Four hinge blocks have to be held at one end of a robot's cabinet frame. Design the upright that carries them; we need 400 a year.

Take the frame's mid-height as zero. The upright is welded to the outer faces of three level steel tubes, each 20 high, centred at -442, 0 and +442, and must not pass the outer tubes. The hinge blocks sit at -419, -21, +23 and +421. Each is 30 high, has a foot 20 wide and is held by two M5 screws, 16 apart one above the other.

The doors weigh about 2.5 kg each. The harder load comes when staff push the dead robot up a ramp: up to 200 N presses inward on the upright between two tubes. The blocks' seats may lie up to 10 mm outside the tubes' faces.

The push decides the section. Over the 442 between tubes, 200 N in the middle gives 22 N m. A flat bar 20 x 8 has a modulus of 213 mm³, so it sees about 104 MPa. S355 carries that easily and welds to the frame.

The 20 width matches the hinge blocks' feet. The 8 thickness stays within the 10 allowed and gives an M5 screw ten turns of thread, so the holes are tapped straight through, with no nuts behind.

The bar is sawn to 904, flush with the outer tubes. All eight holes are drilled and tapped in one jig, because their line sets how the doors hang.

The part in CadQuery (millimetres):

```python
"""Hinge post."""

import cadquery as cq

SEAM_Z = 746  # between the tiers
TIER = 442  # pitch of shelves, hinges and locks
HINGE_BUSH = (6, 8, 4, 12, 1)
TUBE = 20
DOOR_PAN_H = 390
ARM_T = 8
HINGE_POST_W = 20
HINGE_POST_T = 8
BLOCK_SLOT = 12
BLOCK_SCREWS = 16
FRAME_H = 2 * TIER + TUBE
TIER_Z = (SEAM_Z - TIER / 2, SEAM_Z + TIER / 2)  # middle of each bay
ARM_Z = [z + side * (DOOR_PAN_H + ARM_T) / 2 for z in TIER_Z for side in (-1, 1)]
BLOCK_Z = [z - ARM_T / 2 - HINGE_BUSH[4] + BLOCK_SLOT / 2 for z in ARM_Z]  # a bush's flange lies under the arm
BOTH = (-1, 1)


post = (
    cq.Workplane("XY")
    .box(HINGE_POST_W, HINGE_POST_T, FRAME_H)
    .faces("<Y")
    .workplane(origin=(0, 0, 0))
    .pushPoints([(0, z + side * BLOCK_SCREWS / 2 - SEAM_Z) for z in BLOCK_Z for side in BOTH])
    .hole(2 * 2.5)  # tapped M5
)

result = post
```
